With the door of a 400 V switch cabinet open, nobody may reach through the cable room to the live bars above it. Design the guard across its front. The installer must see the cables through it, and take it off to work.

Heights are above the room's floor, widths from the cabinet's centre. The cabinet's floor lies at 71.5 mm, under a plate 750 mm wide and 5 mm high. Another guard starts at 520 mm in the same plane, and side guards stand 453 mm left and right. A 12 mm test finger, 80 mm long, pushes with 10 N and may not reach the bars, over 200 mm away.

It rests against two steel flanges, with 4.4 mm pilot holes for 5.5 mm tapping screws at 410 mm left and right, 199 and 499 mm up.

Temperature may vary by 30 K. One per cabinet, 100 a year.

It has to be transparent, insulating and tough, so I take clear polycarbonate, as one flat sheet of 894 x 437 x 4 mm. That leaves 1 to 10.5 mm open along its edges. Only at the rounded bottom corners could the test finger enter, far below the bars.

Four screws hold it, so it comes off quickly. Their holes are 8 mm for 5.5 mm screws. Over the 820 mm between them the sheet grows by 820 x 65·10⁻⁶ x 30 = 1.6 mm, and tight holes would make it buckle or crack.

A push of 10 N in the middle bends it by about 10 x 820³ / (48 x 2,300 x 437 x 4³ / 12) = 21 mm. At the top edge the finger could then slip past, but its 80 mm don't reach the bars.

The outline is routed, because a laser would yellow it, and the corners are rounded to 8 mm.

CAD program (OpenSCAD, mm):

```openscad
// Lower guard. Closes the cable room down to the gland plate.

$fn = 96;

HEIGHT = 1608;
FOOT_H = 70;
MID_Z = FOOT_H + HEIGHT / 2;
GRID = 25;
CLEAT_Z = MID_Z - 20 * GRID;
GUARD_T = 4;
GUARD_HALF = 447;
GUARD_R = 8;
GUARD_Z = [520, 1328];
GUARD_SCREW_X = 410;
LOWER_GUARD_Z = [82, GUARD_Z[0] - 1];
GUARD_HOLE = 8;
CHEEK_Z = CLEAT_Z;
CHEEK_PILOTS = [-175, -125, 125, 175];

LOWER_GUARD_SCREWS = [
    for (i = [0, 2], x = [-GUARD_SCREW_X, GUARD_SCREW_X])
        [x, CHEEK_Z + CHEEK_PILOTS[i]]
];

module rounded_rectangle(size, radius) {
    offset(r = radius)
        square([size[0] - 2 * radius, size[1] - 2 * radius], center = true);
}

// Its y is the height above the floor.
module guard_sheet(span, screws) {
    linear_extrude(GUARD_T)
        difference() {
            translate([0, (span[0] + span[1]) / 2])
                rounded_rectangle([2 * GUARD_HALF, span[1] - span[0]], GUARD_R);
            for (point = screws)
                translate(point)
                    circle(d = GUARD_HOLE);
        }
}

guard_sheet(LOWER_GUARD_Z, LOWER_GUARD_SCREWS);
```
